Inside a rail cart's control box, the power units need a common base that can be wired on the bench and then put in through the door opening. The opening is 470 wide and 345 high.

x is from the box's middle, z from the floor.

- Standoffs for M6 screws, 14 high: x = ±218, z = 103 and 271.
- M4 screws: isolator x = -220, -136 at z = 210; fuse x = -200, -96 at z = 122; two contactors x = -52 and 8, each at z = 98 and 146; controller x = 50, 200 at z = 131 and 245.
- M3 board pillars: x = -107 and 3, z = 188 and 268.

Rail-mounted units begin at z = 337. A latch-on fan on the right wall reaches in to x = 212, from z = 127 to 247, between the opening and the plate's place. The units weigh 3.3 kg together; their screws are driven from the front only. Air to 55 C, some dust, constant rail shake. 60 a year.

Since nobody can hold a nut behind it, the plate itself must carry the threads. I take 4 mm S235: an M4 screw finds over five turns in it. Thinner sheet would need inserts at sixteen places.

The plate is 464 x 196 with 4 mm corners. It passes the 470 opening straight, with 3 to spare on each side, and no tilting with the units on. The fan stands 20 into its way, so it is latched on after the plate, and comes off before it. Its top, at z = 285, stays 52 below the rail-mounted units, which leaves room for wires.

Four 6.6 mm holes, 14 from the edges, sit on the standoffs. The wide spacing holds plate and units, some 6 kg, steady against shaking.

The outline is laser-cut, and the twelve M4 and four M3 holes are drilled and tapped. Zinc plating follows: it is thin enough for the threads, and gives the units a conductive base where paint would insulate.

The model, in CadQuery:

```python
"""Mounting plate, seen from the front: x from the box's middle, y the height above the floor (the brief's z). The front face lies on z = 0, the back at -z."""

import cadquery as cq

MOUNT_W, MOUNT_H, MOUNT_T, MOUNT_Z, MOUNT_EDGE = 464, 196, 4, 187, 14
ISOLATOR_AT, FUSE_AT, CONTROLLER_AT, RELAYS_AT = (-178, 210), (-148, 122), (125, 188), (-52, 228)  # x and z
CONTACTORS_AT = ((-52, 122), (8, 122))  # two in series: the line's and the controller's
ISOLATOR_EARS, FUSE_EARS, CONTACTOR_EARS, CONTROLLER_EARS = ((-42, 0), (42, 0)), ((-52, 0), (52, 0)), ((0, -24), (0, 24)), ((-75, -57), (75, -57), (-75, 57), (75, 57))
RELAY_W = 120
RELAY_H = 90
RELAY_EDGE = 5
CLEAR = {4: 4.5, 6: 6.6, 8: 9, 10: 11, 12: 13.5, 16: 17.5}  # clearance holes of ISO 273
MOUNT_STUDS = [(sx * (MOUNT_W / 2 - MOUNT_EDGE), MOUNT_Z + sz * (MOUNT_H / 2 - MOUNT_EDGE)) for sz in (-1, 1) for sx in (-1, 1)]
MOUNT_UNITS = [(ISOLATOR_AT, ISOLATOR_EARS), (FUSE_AT, FUSE_EARS), *[(at, CONTACTOR_EARS) for at in CONTACTORS_AT], (CONTROLLER_AT, CONTROLLER_EARS)]
MOUNT_SCREWS = [(x + u, z + v) for (x, z), ears in MOUNT_UNITS for u, v in ears]
RELAY_HOLES = [(sx * (RELAY_W / 2 - RELAY_EDGE), sy * (RELAY_H / 2 - RELAY_EDGE)) for sy in (-1, 1) for sx in (-1, 1)]
PILLARS = [(RELAYS_AT[0] + u, RELAYS_AT[1] + v) for u, v in RELAY_HOLES]


def holes(d, places):
    """Round holes, for the plate to be cut by."""
    return cq.Workplane("XY").pushPoints(places).circle(d / 2).extrude(-MOUNT_T)


result = (
    cq.Workplane("XY", origin=(0, MOUNT_Z, 0))
    .rect(MOUNT_W, MOUNT_H)
    .extrude(-MOUNT_T)
    .edges("|Z")
    .fillet(4)
    .cut(holes(CLEAR[6], MOUNT_STUDS))
    .cut(holes(4, MOUNT_SCREWS))  # tapped M4
    .cut(holes(3, PILLARS))  # tapped M3
)
```
